Where a thumb screw holds a quadcopter's thin plastic cover to a bracket, something has to carry the cover's weight and protect the screw hole, or the M3 thread will saw into the 1.2 mm wall. The bracket is a block 20 mm wide and 13.5 mm high whose outer face leans in 3.7 degrees, with the screw's axis square to that face at 8.3 mm height; the cover's wall lies parallel to it, 2 mm further out, and has a 5.1 mm hole there. The part stays with the cover, which is lowered on from above, and a rubber washer under the screw's head must seal on the cover's outside. Four to an aircraft makes 400 a year.

Web, ledge and bush can be one piece, and sintered PA12 makes that shape without a mould. It is bonded inside the cover.

The web fills the 2 mm between bracket and wall, so tightening the screw clamps solid material and doesn't dent the cover. It is 16 mm wide, which gives the glue some area.

At the top a ledge 2.5 mm thick reaches inward over the bracket and sets the cover's height. The weight goes through this ledge and not through the screw.

A 5 mm spigot fills the cover's hole and has a 3.4 mm bore for the screw. It ends 0.1 mm short of the outer surface, so the washer presses on the cover and seals there.

The web's lower edge is bevelled on the inside. As the cover comes down, the bevel rides over the bracket's top edge and guides it into place.

The part in build123d (millimetres):

```python
"""Canopy shoe. Bonded inside the canopy (the cover), and drawn in its bracket's frame: z = 0 is the bracket's underside, x points out, and the origin is straight below the point where the screw's axis meets the bracket's outer face. The ledge seats on the bracket's top, and the spigot bushes the thumb screw's hole."""

import math
from build123d import *

ARM_Z = 334
M3_CLEAR = 3.4
PLATE_T = 1.5
CLAMP_H = 13
UPPER_Z = ARM_Z + CLAMP_H
DECK_Z = UPPER_Z + PLATE_T
CANOPY_ROWS = [(331, 122, 136, 122, 156, 22), (370, 119.5, 133.5, 119.5, 152.5, 22), (396, 112, 131, 111, 147, 22), (405, 106, 128, 104, 142, 20)]
CANOPY_WALL = 1.2
THUMB_Z = 357
SHOE_W = 16
SHOE_T = 2
SHOE_LEDGE = 5
SHOE_RISE = 2.5
SHOE_SPIGOT = 5
BRACKET_TOP = 5
UP = (Align.CENTER, Align.CENTER, Align.MIN)


def sin(degrees):
    return math.sin(math.radians(degrees))


def cos(degrees):
    return math.cos(math.radians(degrees))


WALL_DRAFT = math.degrees(math.atan((CANOPY_ROWS[0][3] - CANOPY_ROWS[1][3]) / (CANOPY_ROWS[1][0] - CANOPY_ROWS[0][0])))
BRACKET_FACE = Pos(0, 0, THUMB_Z - DECK_Z - (CANOPY_WALL + SHOE_T) * sin(WALL_DRAFT)) * Rot(0, 90 - WALL_DRAFT, 0)  # in the bracket's own frame
BRACKET_H = THUMB_Z - DECK_Z + BRACKET_TOP

def face(z, out):
    return (BRACKET_FACE.position.Z - z) * sin(WALL_DRAFT) / cos(WALL_DRAFT) + out / cos(WALL_DRAFT), z

low, high = THUMB_Z - DECK_Z - BRACKET_TOP, BRACKET_H + SHOE_RISE
with BuildPart() as shoe:
    with BuildSketch(Plane.XZ):
        Polygon(face(low, SHOE_T / 2), face(low, SHOE_T), face(high, SHOE_T), (-SHOE_LEDGE, high), (-SHOE_LEDGE, BRACKET_H), face(BRACKET_H, 0), face(low + SHOE_T, 0), align=None)
    extrude(amount=SHOE_W / 2, both=True)
    with Locations(BRACKET_FACE):
        Cylinder(SHOE_SPIGOT / 2, SHOE_T + CANOPY_WALL - 0.1, align=UP)
        Cylinder(M3_CLEAR / 2, 4 * SHOE_T, mode=Mode.SUBTRACT)

result = shoe.part
```
